- Left half of the outer surface of an aircraft's fin; rigid foam is poured behind it later.
- Datum: x up the rudder's hinge line from the rudder's foot, y aft.
- Fin shape: from x = −19, where the chord is 261 and the half thickness 11.8, to x = 224, where they are 124 and 5.7.
- Meets the right half on the fin's centre plane, with a 0.15 bond line.
- Slips over a foot spigot that ends at x = −13, and at x = −0.8 under the rudder.
- The rudder fills everything above x = 0 and behind y = 0, and swings 25° each way. Its foot is 53.5 long.
- A servo cover, 44 × 44 with corners of radius 3, lies flush at x = 63, y = −55.5.
- Load: 37 N of side force on the whole fin at 40 m/s.
- Sun to 60 °C, petrol. 150 a year.

A half fin is a shallow dish, under 12 mm deep, with no undercut. That suits vacuum forming over a cheap tool, and ASA stands sunlight. I start from 0.6 sheet, which ends up about 0.5 thick. Foam will back most of it, so it needs no ribs or beads of its own.

Petrol is another matter: it softens and crazes bare ASA, so an unpainted skin would miss that need. Its outside and all open routed edges get a petrol-proof two-part polyurethane paint. A coat of about 0.05 adds some 2 g, and takes no more than that from the gap at each painted edge. The inside and the glued edges are masked, since glue and foam must grip the ASA itself. I'd try the paint on an offcut first, since its thinner can attack ASA too.

The edges are routed after forming. The rudder's cut-out starts 0.4 ahead of the hinge line and 0.8 below the rudder's foot. Below that a narrow tail of skin runs on aft and is trimmed square at y = 53.5, level with the rudder's corner.

The servo opening is 44.8 square with 3.4 corners, so the cover has a 0.4 gap all round. It is cut in this half only. Routed inside corners elsewhere get a radius of 1, since a sharp corner in thin plastic starts a crack.

CAD program (CadQuery, mm):

```python
"""Left fin skin."""

import math
import cadquery as cq

SKIN = 0.5  # without the petrol-proof paint on its outside and open edges
SEAM = 0.075  # half the bond line between two skins
TAIL_HALF, TAIL_SLOPE = 0.7, 0.09
STATIONS = [k / 10 * (0.02 + 0.98 * k / 10) for k in range(11)]  # shares of the chord ahead of the wedge
TIP_ROUND = ((1, 1, 0, 0), (0.5, 0.87, 0.1, 0.3), (0.17, 0.6, 0.3, 0.65), (0, 0.25, 0.6, 0.95))  # from the tip, height, nose set-back, wall
ROUTED_CORNER = 1
FIN_ROOT, FIN_TIP = -19, 224
FIN_NOSE, FIN_WEDGE, FIN_TAIL = (-206, -88), (-7, -8), (55, 36)  # each pair is (root, tip)
FIN_ROOT_HALF = (3.2, 6, 8.3, 10.1, 11.3, 11.8, 11.5, 10.4, 8.6)
FIN_TIP_HALF = (1.6, 2.9, 4, 4.8, 5.3, 5.6, 5.7, 5.6, 5.3)
FIN_TIP_ROUND = 5
HINGE_GAP = 0.4
RUDDER_GAP = 0.8
RUDDER_HORN = (76, 12)
FIN_COVER, FIN_COVER_AT = (44, 44), -55.5
COVER, COVER_CORNER, COVER_GAP, FRAME_LAP = 0.8, 3, 0.4, 6
ARM_OFFSET = 13
SKIRT = 5


def at(pair, x):
    return pair[0] + (pair[1] - pair[0]) * (x - FIN_ROOT) / (FIN_TIP - FIN_ROOT)


def wedge_half(ahead):
    """Half thickness so far ahead of a trailing edge."""
    return TAIL_HALF + TAIL_SLOPE * ahead


def ordinates(x, set_back=0):
    nose, wedge = at(FIN_NOSE, x) + set_back, at(FIN_WEDGE, x)
    heights = [SEAM, *(at(pair, x) for pair in zip(FIN_ROOT_HALF, FIN_TIP_HALF)), wedge_half(at(FIN_TAIL, x) - wedge)]
    return [(nose + share * (wedge - nose), z) for share, z in zip(STATIONS, heights)]


def section(x, wall=0, full=1, set_back=0):
    """(y, height) of one surface from the nose to the wedge; with wall, of the skin's inside."""
    here, beside = ordinates(x, set_back), ordinates(x - 1, set_back)
    back = wall * math.hypot(1, beside[0][0] - here[0][0])
    points = [(here[0][0] + back, SEAM)]
    for k, (y, z) in enumerate(here[1:-1], 1):
        slope = (here[k + 1][1] - here[k - 1][1]) / (here[k + 1][0] - here[k - 1][0])
        lean = beside[k][1] - z - slope * (beside[k][0] - y)
        shift = back * (1 - STATIONS[k])
        points.append((y + shift, SEAM + (z - SEAM + slope * shift - wall * math.hypot(1, slope * full, lean * full)) * full))
    return points + [(here[-1][0], SEAM + (here[-1][1] - SEAM - wall) * full)]


def curve(x, points, side):
    return cq.Edge.makeSpline([cq.Vector(x, y, side * z) for y, z in points], parameters=list(range(len(points))))


def height(x, y, wall=0):
    """How far the surface (with wall: the skin's inside) lies from the seam plane, ahead of the wedge."""
    line, low, high = curve(x, section(x, wall), 1), 0, len(STATIONS) - 1
    for _ in range(24):
        middle = (low + high) / 2
        low, high = (middle, high) if line.positionAt(middle, mode="parameter").y < y else (low, middle)
    return line.positionAt(low, mode="parameter").z


def half_body(side, wall=0, skirt=0):
    """One half of the fin as a solid. With wall and skirt: the room inside its skin, run out past the seam."""
    rows = [(FIN_ROOT - skirt, FIN_ROOT - skirt, 1, 0)]
    for d, full, back, share in TIP_ROUND:
        x = FIN_TIP - d * FIN_TIP_ROUND
        rows.append((x, x - share * wall, full, back * FIN_TIP_ROUND))
    wires = []
    for x, place, full, back in rows:
        points = section(x, wall, full, back)
        tail = at(FIN_TAIL, x) + skirt
        tail_z = points[-1][1] - TAIL_SLOPE * full * (tail - points[-1][0])
        floor = [(tail + skirt / 4, -skirt), (points[0][0] - skirt / 4, -skirt)] if skirt else [(tail, SEAM)]
        corners = [cq.Vector(place, y, side * z) for y, z in (points[-1], (tail, tail_z), *floor, points[0])]
        lines = [cq.Edge.makeLine(a, b) for a, b in zip(corners, corners[1:])]
        wires.append(cq.Wire.assembleEdges([curve(place, points, side), *lines]))
    return cq.Workplane(obj=cq.Solid.makeLoft(wires, True))


def box(x0, x1, y0, y1, radius):
    """A cutter with rounded corners between these sizes, through the whole fin."""
    return cq.Workplane(origin=((x0 + x1) / 2, (y0 + y1) / 2, 0)).box(x1 - x0, y1 - y0, 100).edges("|Z").fillet(radius)


def cover_middle():
    """Middle of the servo cover, which lies along the inside of the skin."""
    x, y = RUDDER_HORN[0] - ARM_OFFSET, FIN_COVER_AT
    dx, dy = (size / 2 + FRAME_LAP for size in FIN_COVER)
    across = (height(x + dx, y, SKIN) - height(x - dx, y, SKIN)) / (2 * dx)
    along = (height(x, y + dy, SKIN) - height(x, y - dy, SKIN)) / (2 * dy)
    rise = COVER / 2 / math.hypot(1, across, along)
    return x - across * rise, y - along * rise


def cover_opening(middle, size):
    dx, dy = (s / 2 + COVER_GAP for s in size)
    return box(middle[0] - dx, middle[0] + dx, middle[1] - dy, middle[1] + dy, COVER_CORNER + COVER_GAP)


side = -1

rudder_cut_out = box(-RUDDER_GAP, FIN_TIP + 5, -HINGE_GAP, FIN_TAIL[0] + 8, ROUTED_CORNER)
servo_opening = cover_opening(cover_middle(), FIN_COVER)
behind = cq.Workplane("XZ", origin=(0, at(FIN_TAIL, 0), 0)).rect(600, 100).extrude(-20)

result = (
    half_body(side)
    .cut(half_body(side, SKIN, SKIRT))
    .cut(rudder_cut_out)
    .cut(servo_opening)
    .cut(behind)  # square with the rudder's corner
)
```
